Between a turntable's drive and its steel face plate there must be no metal contact, so that stray current stays out of the drive's bearings. This part separates the two and centres one on the other. The drive's output is a flat disc 220 mm across; from 14 mm below its face a fixed housing 236 mm across surrounds it. The face plate has a 100 mm bore and must lie 3 mm above the output. On a 190 mm circle, eight M10 screws and four 10 mm pins pass through, at 15, 45, 75, 105, 135, 165, 195, 225, 255, 285, 315 and 345°. The screws clamp with 10 kN each, and the plate and its load add about 5.3 kN. The pins alone carry the drive torque. Indoors, 40 a year.

Insulation and centring can share one piece: a 3 mm web with a rim on each side. Below, an outer rim 3 mm deep, bored to 220.1 mm, fits over the output and ends 11 mm above the fixed housing. Above, a collar 99.9 mm across and 5 mm high enters the plate's bore. No separate centring ring is needed that would itself have to be insulated.

Twelve 11 mm holes let screws and pins through without touching, so the laminate sees only pressure. With 85 kN over roughly 30,000 mm² that is 2.8 MPa, a light load for phenolic laminate. A soft plastic would creep under lasting clamping and let the screws go slack.

It is turned from laminate and then drilled. Turning both rims and both faces from one blank keeps the plate true to the axis, and 40 a year would not repay a mould.

CAD program (CadQuery, mm):

```python
"""Insulating disc."""

import math
import cadquery as cq

LEAD = 0.5  # lead-in chamfer
M10_CLEAR = 11
OUTPUT = 220
OUT_PCD = 190
RECESS = 3
OUTPUT_SCREWS, OUTPUT_PINS = (15, 45, 135, 165, 195, 225, 315, 345), (75, 105, 255, 285)  # twelve places
FACE_PLATE_BORE = 100
INSULATION = 3

top = INSULATION + 5
rim = (OUTPUT + 14) / 2
spigot = (FACE_PLATE_BORE - 0.1) / 2
recess = (OUTPUT + 0.1) / 2
bore = (FACE_PLATE_BORE - 12) / 2

# the (radius, z) outline, with every outer corner chamfered
outside = [
    (rim - LEAD, -RECESS), (rim, -RECESS + LEAD),
    (rim, INSULATION - LEAD), (rim - LEAD, INSULATION),
    (spigot, INSULATION), (spigot, top - LEAD), (spigot - LEAD, top),
]
inside = [
    (recess + LEAD, -RECESS), (recess, -RECESS + LEAD), (recess, 0),
    (bore + LEAD, 0), (bore, LEAD),
    (bore, top - LEAD), (bore + LEAD, top),
]

places = [
    (OUT_PCD / 2 * math.cos(math.radians(a)), OUT_PCD / 2 * math.sin(math.radians(a)))
    for a in OUTPUT_SCREWS + OUTPUT_PINS
]

result = (
    cq.Workplane("XZ")
    .polyline(outside + inside[::-1])
    .close()
    .revolve(360, (0, 0), (0, 1))
    .copyWorkplane(cq.Workplane("XY", origin=(0, 0, INSULATION)))
    .pushPoints(places)
    .hole(M10_CLEAR)
)
```
